- One half of the upright grip of a pipette controller; it locates the working parts while they are laid in by hand. 20,000 a year.
- Heights are from the foot's underside, fore and aft from the grip's centre. The mating half meets it on the middle plane.
- Motor: 24.4 mm diameter, axis at 15.5 mm. Pump: 22 mm square, 29.5 to 38.5 mm up.
- Valve block: two 8.6 mm barrels, tilted 15°, mouths at 105 and 81 mm.
- Two 15.5 mm buttons, 5 mm stroke; a 20 N press is shared by both halves.
- Two switches with 2 mm holes 6.5 mm apart.
- Head: lugs 3.2 mm thick with 4.55 mm holes, 22.8 mm forward at 137 mm and 11.4 mm back at 122 mm; an 8 mm claw pulls up with 17 N, 34 mm forward at 144 mm.
- The head's tail carries a speed wheel, its axis 49.5 mm back at 105 mm. The wheel's well, 21 mm across, and a circuit board under it dip below the head's underside.
- Charging socket: 9 mm wide fore and aft, 11 mm across (4.5 mm of it in this half) and 14.5 mm tall. It stands upright, its axis 14 mm forward and its mouth 2.4 mm up; a plug with a 5.5 mm barrel enters through the foot.
- The foot parks in a pocket 48.5 × 33.8 mm.
- Wiped with ethanol.

Everything is laid in from the open side, so every locating feature should point that way. That also suits a mould drawn sideways. I use ABS with a 2.3 mm wall; most ribs are 1.2 mm thick at the tip and about 1.5 mm at the wall, to limit sink marks outside.

Ribs cradle the motor, pump and barrels. Others stop the buttons at both ends of their stroke, so a hard press ends in the shell and not in the valve. Pins of 1.94 mm take the switches. A ledge holds the head's claw down.

The button openings are cut half from each shell, which keeps them on the parting line. Along the seam the inner half of the wall runs on as a 1.7 mm lip, which lines up the other shell.

At the round openings the lip's ends run straight along the draw, 16.1 mm apart at each button and 8.1 mm at the charging hole in the foot. If they followed the circles past the middle plane, they would hook behind the mould's core, by 0.18 mm a side at the buttons and 0.37 mm a side at the hole.

Four bosses have 1.8 mm pilots for 2.2 mm tapping screws. The upper two continue as 4.4 mm pegs through the head's lugs, so the head hangs in place before the grip is closed.

The model, in build123d:

```python
"""Left shell.

The foot's underside lies at z = 12.5, so heights here are 12.5 more than in the brief.
x runs aft from the grip's centre, and the middle plane is y = 0.
The band is the part of the head that sits on the grip and has the lugs and claws.
"""

from functools import cache
from math import asin, cos, degrees, pi, radians, sin, sqrt, tan
from build123d import *

DRAFT = 0.6
LEAN = tan(radians(DRAFT))
PILOT, CLEAR, BOSS = 1.8, 2.4, 5  # holes and bosses for 2.2 mm tapping screws
TILT, BALL_R = 15, 22.3
HEAD = Pos(-67.5, 0, 172) * Rot(0, TILT, 0)
DECK_R, DECK_Z, SEAM = 420, -3, 0.15  # the shells meet the band on this sphere
OVAL_L = 67.5
OVAL_W = 20
OVAL_FULL = 0.4
CLAW_X = 36
CLAW_L = 8
CLAW_Y = (4, 6.2, 8.6)
CLAW_DROP = 1.8
GRIP = [(-23.3, 6, 24.4, 6, 16.5, 0), (-23.3, 26, 24.4, 25, 16.5, 0), (-23.2, 46, 24.1, 43, 16.4, 0), (-22.9, 66, 23.5, 60, 16.1, 0), (-22.2, 86, 22.6, 76, 15.6, 0),
        (-20.8, 106, 21.9, 89, 15.1, 0), (-18.8, 122, 22.2, 98.5, 14.7, 0.01), (-17.5, 133, 23, 104.5, 14.5, 0.07), (-16, 140, 23, 109, 14.5, 0.25),
        *((-16, 142, 23, 112, 14.5, flare) for flare in (0.55, 0.85, 1.15))]
FULL, FOOT_Z, FOOT_R, WALL, LIP = 2.4, 12.5, 2, 2.3, 1.6  # foot and lip
RIB, RIB_END = 1.2, 22
LUGS = [(49, -10), (86, -16.1)]
LUG_T = 3.2
LUG_BORE = 4.55
SHELL_SCREWS = [*(HEAD * Pos(x, 0, z) for x, z in LUGS), Pos(12, 0, 62), Pos(-3, 0, FOOT_Z + 4)]
SCREW_Y, PILOT_ENDS = 3.2, (13, 13.5, 12, 12)
JACK, JACK_HOLE = Pos(-14, 0, FOOT_Z + WALL + 0.1), 8.1
JACK_WIDE = 9
JACK_LEN = 14.5
JACK_AXIS = 6.5
VALVE = HEAD * Pos(72, 0, -36.8)
VALVES = [(0, 0), (4.5, -24)]  # x and z of the draw and the delivery valve
BUTTON_R = 7.75
LUG_X = -6.4
BARREL_R = 4.3
GALLERY_X = 20
BLOCK_X = 24
CAM_W = 3.4
SWITCH_Y = -1.3
SWITCHES = [VALVE * Pos(x + late, SWITCH_Y, z - 13.7) for (x, z), late in zip(VALVES, (12.4, 13.4))]  # close at 1.4 and 2.4 mm
SWITCH_T = 5.8
SWITCH_PINS = (-3.25, 3.25)
PUMP = Pos(1, 0, 28)
MOTOR_R = 12.2
ROD_X = -6.5
PUMP_W = 22
TABLE_Z = 14
TOP_Z = 23
BOARD_Z = -23.7
BOARD_T = 1.2
LAMP_X = 84
LAMP_Y = 12.3
LAMP_Z = -22.2
LAMP_R = 1.25
LAMP_L = 2.7
LENS_R = 1.8
WHEEL_X = 127.2
WELL_Z = (0.3, 1.2)
WHEEL_SEAT = Pos(WHEEL_X, 0, BOARD_Z + BOARD_T)
WHEEL = HEAD * WHEEL_SEAT


def deck_z(x, y=0, h=0):
    return DECK_Z - DECK_R + sqrt((DECK_R + h) ** 2 - x * x - y * y)


def deck(h=0):
    """All that lies under the level h above the band's underside."""
    return Pos(0, 0, DECK_Z - DECK_R) * Rot(90, 0, 0) * Solid.make_sphere(DECK_R + h)


def ball(inset=0):
    return Rot(0, 90, 0) * Solid.make_sphere(BALL_R - inset)


def block(x0, x1, y0, y1, z0, z1):
    return Solid.make_box(x1 - x0, y1 - y0, z1 - z0, Plane((x0, y0, z0)))


def pin(radius, start, way, length, lean=0):
    """A round pin that grows by lean along its way."""
    plane = Plane(start, z_dir=way)
    return Solid.make_cone(radius, radius + lean * length, length, plane) if lean else Solid.make_cylinder(radius, length, plane)


def pilot(start, way, depth):
    return pin(PILOT / 2, start, way, depth, -LEAN)


def on_deck(x, h):
    """The frame that lies on the level h at x."""
    return Pos(x, 0, deck_z(x, 0, h)) * Rot(0, degrees(asin(x / DECK_R)), 0)


CLAW = on_deck(CLAW_X, -CLAW_DROP)


def drafted(x0, x1, y0, y1, z0, z1, lean=LEAN):
    """A block with these sizes at z0 that grows toward z1."""
    ends = ((z0, 0), (z1, lean * abs(z1 - z0)))
    return Solid.make_loft([Wire.make_polygon([(x0 - g, y0 - g, z), (x1 + g, y0 - g, z), (x1 + g, y1 + g, z), (x0 - g, y1 + g, z)]) for z, g in ends], True)


def rib(x0, x1, z0, z1, tip):
    """A shell rib from its tip out to the wall at +y."""
    return Rot(90, 0, 0) * drafted(x0, x1, z0, z1, -tip, -RIB_END)


def oval(t, inset):
    return OVAL_L - (OVAL_L - inset) * cos(t), (OVAL_W - inset) * sin(t) * sqrt(1 + OVAL_FULL * cos(t) ** 2)


def grip_point(row, t):
    x0, z0, x1, z1, half, flare = row
    r = (abs(cos(t)) ** FULL + abs(sin(t)) ** FULL) ** (-1 / FULL)
    s, (x, y) = (1 - r * cos(t)) / 2, oval(t, 0.8)
    rim = (HEAD * Pos(x, y, deck_z(x, y))).position
    return Vector(x0 + s * (x1 - x0), half * r * sin(t), z0 + s * (z1 - z0)) * (1 - flare) + rim * flare


def skin(grid, inset):
    """A smooth face through rows of points, or the face that lies inset behind it."""
    face = Face.make_surface_from_array_of_points(grid, min_deg=3)
    return skin([[p - face.normal_at(p) * inset for p in row] for row in grid], 0) if inset else face


@cache
def grip(inset):
    """The +y half of the grip, running a little past the seam."""
    face = skin([[grip_point(row, k * pi / 16) for k in range(-3, 20)] for row in GRIP], inset)
    foot = FOOT_Z + inset
    side = Wire.make_polygon([(-57, -2, foot), (-57, 30, foot + 32 * LEAN), (-57, 30, 200), (-57, -2, 200)])
    stock = Solid.extrude(Face(side), (160, 0, 0)) & HEAD * deck(inset / 4 - SEAM)
    half = min(stock.split(face, Keep.ALL), key=lambda s: s.volume)
    sole = half.faces().sort_by(Axis.Z)[0]
    return half.fillet(FOOT_R - inset, [e for e in sole.edges() if e.center().Y > 0]) if inset < FOOT_R else half


def guides(right):
    """Ribs that hold the band's claws, the buttons, valve block, switches, pump and socket."""
    slot, out = CAM_W / 2 + 0.25, []
    for x, z in VALVES:
        barrel = pin(BARREL_R + 0.05, (x, 0, z), (1, 0, 0), 20, LEAN)
        rails = (-18, LUG_X, 0.3), (LUG_X - 1, 1, 3.4)  # the first stops the button's return, the second braces the rib that stops its stroke
        out += [rib(x + a, x + b, z + w - RIB / 2, z + w + RIB / 2, tip) for w in (-9.1, 9.1) for a, b, tip in rails]
        out += [rib(a, a + RIB, z - w, z + w, slot) - barrel for a, w in ((x + 0.05, 9.1), (GALLERY_X - RIB - 0.05, 5.8))]
        out.append(rib(BLOCK_X + 1.55, BLOCK_X + 1.55 + RIB, z - 4, z + 4, 1))
    out = [VALVE * s for s in out]
    end = CLAW_L / 2 + 0.4
    ledge = (-end - RIB, end + RIB, 0.05, 1.3), (-end - RIB, -end, -6, 1), (end, end + RIB, -6, 1)
    out += [HEAD * CLAW * rib(*sizes, CLAW_Y[1] + 0.2) for sizes in ledge]
    for place in SWITCHES:
        if right:
            out.append(place * rib(4.4, 4.4 + RIB, -1, 3.5, SWITCH_T / 2 + 0.05))
        else:
            seat = [rib(-5, 5, -1.1, 1.1, SWITCH_T / 2), *(pin(0.97, (x, -1.5, 0), (0, 1, 0), 5) for x in SWITCH_PINS)]
            out += [Pos(0, -2 * SWITCH_Y, 0) * place * s for s in seat]
    back, front = ROD_X + PUMP_W / 2 + 0.12, ROD_X - PUMP_W / 2 - 0.08
    out += [PUMP * s for s in (rib(back, back + RIB, -16, TOP_Z, 4) - pin(MOTOR_R + 0.1, (0, 0, 0), (1, 0, 0), 9), rib(front - RIB, front, TABLE_Z, TOP_Z, 4))]
    out += [PUMP * rib(ROD_X - 3, ROD_X + 3, z, z + RIB, 9) for z in (TABLE_Z - RIB - 0.05, TOP_Z + 0.05)]
    half = JACK_WIDE / 2 + 0.08
    sides = [(-1, 6, JACK_AXIS + 0.08)] if right else [(-1, JACK_LEN + 4, half), (JACK_LEN + 0.1, JACK_LEN + 7, -1)]
    return out + [JACK * s for s in (rib(half, half + RIB, -1, 7, 1), rib(-9, -half, 2, 2 + RIB, 1.4), *(rib(-RIB / 2, RIB / 2, *side) for side in sides))]


def opening(radius, length):
    """A round hole along z. Past the middle plane its sides run straight, so that the lip doesn't hook behind the mould's core."""
    with BuildPart() as hole:
        with BuildSketch():
            SlotCenterPoint((0, -20), (0, 0), 2 * radius)
        extrude(amount=length)
    return hole.part


def rim_reliefs():
    """Where the shells' rim clears the wheel's well and the board."""
    return [WHEEL * Rot(90, 0, 0) * drafted(-10, 7, z, 5, -y, 3) for z, y in ((WELL_Z[0] - 0.25, 10.3), (-BOARD_T - 0.5, 4.6))]


def shell(right):
    """A grip shell, built at +y. The right one has the screw wells and the groove, the left one the bosses and the lip."""
    screws = [(p.position, LUG_T / 2 + 0.08 if k < len(LUGS) else 0 if right else -LIP - 0.08) for k, p in enumerate(SHELL_SCREWS)]
    with BuildPart() as room:
        add(grip(WALL))
        add(guides(right), mode=Mode.SUBTRACT)
        add([pin(3.6 if right else BOSS / 2 + 0.2 * (y > 0), p + (0, y, 0), (0, 1, 0), RIB_END, LEAN) for p, y in screws], mode=Mode.SUBTRACT)
    with BuildPart() as half:
        add(grip(0))
        if right:
            split(bisect_by=Plane.XZ, keep=Keep.BOTTOM)
            add(grip(WALL / 2 - 0.1) & block(-99, 99, -1, LIP + 0.1, 0, 200), mode=Mode.SUBTRACT)
        else:
            add(block(-99, 99, -3, SEAM, 0, 200) - grip(WALL / 2), mode=Mode.SUBTRACT)  # leaves a fine groove at the seam
            split(bisect_by=Plane.XZ.offset(LIP + 0.1), keep=Keep.BOTTOM)
        add(room.part, mode=Mode.SUBTRACT)
        add(HEAD * ball(-SEAM), mode=Mode.SUBTRACT)
        add([VALVE * Pos(x - 1, 0, z) * Rot(0, -90, 0) * opening(BUTTON_R + 0.3, 16) for x, z in VALVES], mode=Mode.SUBTRACT)
        add(JACK * Pos(0, 0, -3.5) * opening(JACK_HOLE / 2, 4), mode=Mode.SUBTRACT)
        for relief in rim_reliefs():
            add(relief, mode=Mode.SUBTRACT)
        for (p, y), reach in zip(screws, PILOT_ENDS):
            if right:
                add([pin(CLEAR / 2, p, (0, 1, 0), 4), pin(2.3, p + (0, SCREW_Y, 0), (0, 1, 0), RIB_END, LEAN)], mode=Mode.SUBTRACT)
            else:
                if y > 0:  # the boss goes on through the band's lug
                    add(pin(LUG_BORE / 2 - 0.07, p - (0, y, 0), (0, 1, 0), 2 * y, LEAN))
                add(pilot(p - (0, abs(y), 0), (0, 1, 0), reach + abs(y)), mode=Mode.SUBTRACT)
        if right:
            add([HEAD * pin(r, (LAMP_X, LAMP_Y + y, LAMP_Z), (0, 1, 0), 9) for r, y in ((LAMP_R + 0.04, 0), (LENS_R + 0.1, LAMP_L))], mode=Mode.SUBTRACT)
    return half.part


result = shell(False).mirror(Plane.XZ)
```
